- Tells the control whether a conveyor's head shaft is turning. When the pulses stop, the belt has jammed.
- The shaft runs at 8.1 rpm in either direction. A stall should show within about half a second.
- Shaft end: 30 mm in diameter, flat, tapped M10 on its axis, with a 4 mm dowel standing out 10.5 mm from the axis.
- Sensor: inductive, M18, rated to detect steel at 5 mm. It points at the axis from the side, its face 72 mm away, in line with the middle of the disc's thickness. It moves with the shaft, so this distance stays fixed.
- Load: only the disc's own inertia at each start and reversal.
- Coolant mist and the odd chip.
- One per conveyor, 150 a year.

An inductive sensor needs metal that comes and goes, so the disc is steel with a notched rim.

- **Sixteen lobes:** at 8.1 rpm they give 8.1 x 16 / 60 = 2.2 pulses a second, one every 0.46 s. A single lobe would take over 7 s to reveal a stall.
- **Diameter 140:** the lobes pass 2 mm from the sensor. Its 5 mm range holds for a steel plate 18 mm square and is shorter for a rim only 5 mm thick, so there is less than 3 mm to spare.
- **Notches 6 deep:** their floors are 8 mm away, out of range, so the signal should drop between lobes. Rim and notches are both narrower than the sensor's face, so the switching is to be tested.
- **Dowel hole:** 4.1 mm, beside a 10.5 mm hole for the M10 bolt. If the disc could slip on the shaft when the belt reverses, the control would see a false jam.

It is laser cut from 5 mm S235, with the lobes' corners rounded. The dowel's hole is drilled for its closer fit, and the disc is painted red.

The part in OpenSCAD (millimetres):

```openscad
// Signal disc.

$fn = 96;

CLEAR_M10 = 11;
DOWEL_D = 4;
DISC_D = 140;
DISC_T = 5;
LOBES = 16;
NOTCH_R = 7;
NOTCH_DEEP = 6;
DOWEL_AT = 10.5;
TIP_R = 4;

module notched_disc() {
    difference() {
        circle(d = DISC_D, $fn = 360);
        for (i = [0 : LOBES - 1])
            rotate((i + 0.5) * 360 / LOBES)
                translate([DISC_D / 2 + NOTCH_R - NOTCH_DEEP, 0])
                    circle(NOTCH_R);
    }
}

module face() {
    difference() {
        offset(r = TIP_R) offset(delta = -TIP_R) notched_disc();
        circle(CLEAR_M10 / 2 - 0.25);
        translate([DOWEL_AT, 0])
            circle(DOWEL_D / 2 + 0.05);
    }
}

linear_extrude(height = DISC_T) face();
```
